- One sheet of the stator stack in a small servo motor. About 400,000 a year.
- Inside it turns a magnet rotor with eight poles, 40 mm across, at up to 5,500 rpm. The air gap is to be 0.5 mm all round.
- Outside, the bonded stack is shrunk into an aluminium housing with a bore of 71.91 mm H6. It must stay tight with the housing at 100 °C.
- It carries twelve coils, one to a tooth, 62 turns of 0.53 mm wire each. A needle winds them from the bore and needs a 2 mm lane between neighbours.
- Paper 0.25 mm thick lines each slot.

Eight poles at 5,500 rpm make the flux alternate at 5,500 / 60 × 4 = 367 Hz, so the iron must be thin, insulated sheet. M400-50A, 0.5 mm thick, is the choice; its loss at that frequency is to be tested.

The bore is 41 mm, for the 0.5 mm gap. Each tooth is 5.5 mm wide against a pitch of 10.7 mm at the bore, so it carries about twice the gap's flux density. A wider tooth would take copper room. Behind the slots at least 3.4 mm of iron remains after grinding, more than half a tooth, since a tooth's flux splits both ways. Slot mouths of 2.2 mm pass the needle, and the tooth tips are 1.2 mm thick at their edge.

The volume carries a progressive die: pilots and slots first, then the bore, then the blank. A stamped rim scatters too much for the shrink fit, so the bonded stack is ground to 72 mm js6. That leaves 0.06 to 0.10 mm of interference when cold. A sheet stamped at 72 mm would leave nothing to grind, so the blank is 72.3 mm across, with 0.15 mm of stock all round.

CAD program (build123d, mm):

```python
"""Lamination."""

from math import cos, radians, sin, tan
from build123d import *

BLANK_D = 72.3  # as stamped; the bonded stack is ground to 72 js6
STATOR_BORE = 41
LAMINATION_T = 0.5
SLOTS = 12
TOOTH_W = 5.5
TOOTH_FOOT = 22.3
TOOTH_BACK = 31.5
SLOT_MOUTH = 2.2


def outline(points, plane=Plane.XY):
    """A polygon through points (u, v[, corner radius])."""
    bends = rounded_corners(points if area(points) > 0 else points[::-1])
    arcs = [Edge.make_three_point_arc(*bend) for bend in bends if len(bend) == 3]
    lines = [Edge.make_line(a[-1], b[0]) for a, b in zip(bends, bends[1:] + bends[:1]) if a[-1] != b[0]]
    return plane * Face(Wire(arcs + lines))


def rounded_corners(points):
    """Each corner as its point, or as the start, middle and end of its arc."""
    bends = []
    for before, (u, v, *radius), after in zip(points[-1:] + points[:-1], points, points[1:] + points[:1]):
        corner = Vector(u, v)
        back, on = ((Vector(p[:2]) - corner).normalized() for p in (before, after))
        half = radians(back.get_angle(on)) / 2
        bends.append([corner + way * radius[0] for way in (back / tan(half), (back + on).normalized() * (1 / sin(half) - 1), on / tan(half))] if radius else [corner])
    return bends


def area(points):
    return sum(a[0] * b[1] - a[1] * b[0] for a, b in zip(points, points[1:] + points[:1])) / 2


def mirrored(points, about="u"):
    """Half an outline and its mirror image about the u or the v axis."""
    return points + [(p[0], -p[1], *p[2:]) if about == "u" else (-p[0], p[1], *p[2:]) for p in points[::-1] if p[1 if about == "u" else 0]]


SLOT_ANGLE = 180 / SLOTS


def turned_by(points, angle):
    return [(p[0] * cos(radians(angle)) - p[1] * sin(radians(angle)), p[0] * sin(radians(angle)) + p[1] * cos(radians(angle)), *p[2:]) for p in points]


def slot_outline(inset=0):
    """A winding slot about +X, with its mouth reaching into the bore."""
    tooth = turned_by([(TOOTH_FOOT + inset, TOOTH_W / 2 + inset, 0.5), (TOOTH_BACK - inset, TOOTH_W / 2 + inset, 0.5 - inset)], -SLOT_ANGLE)
    lip = STATOR_BORE / 2 + 1.2 + inset
    return mirrored([(STATOR_BORE / 2 - 1, -SLOT_MOUTH / 2), (lip, -SLOT_MOUTH / 2), *tooth, ((TOOTH_BACK - inset) / cos(radians(SLOT_ANGLE)), 0)])


SLOT_OUTLINES = [turned_by(slot_outline(), SLOT_ANGLE * (2 * k + 1)) for k in range(SLOTS)]

with BuildPart() as lamination:
    with BuildSketch():
        Circle(BLANK_D / 2)
        Circle(STATOR_BORE / 2, mode=Mode.SUBTRACT)
        add([outline(slot) for slot in SLOT_OUTLINES], mode=Mode.SUBTRACT)
    extrude(amount=LAMINATION_T)

result = lamination.part
```
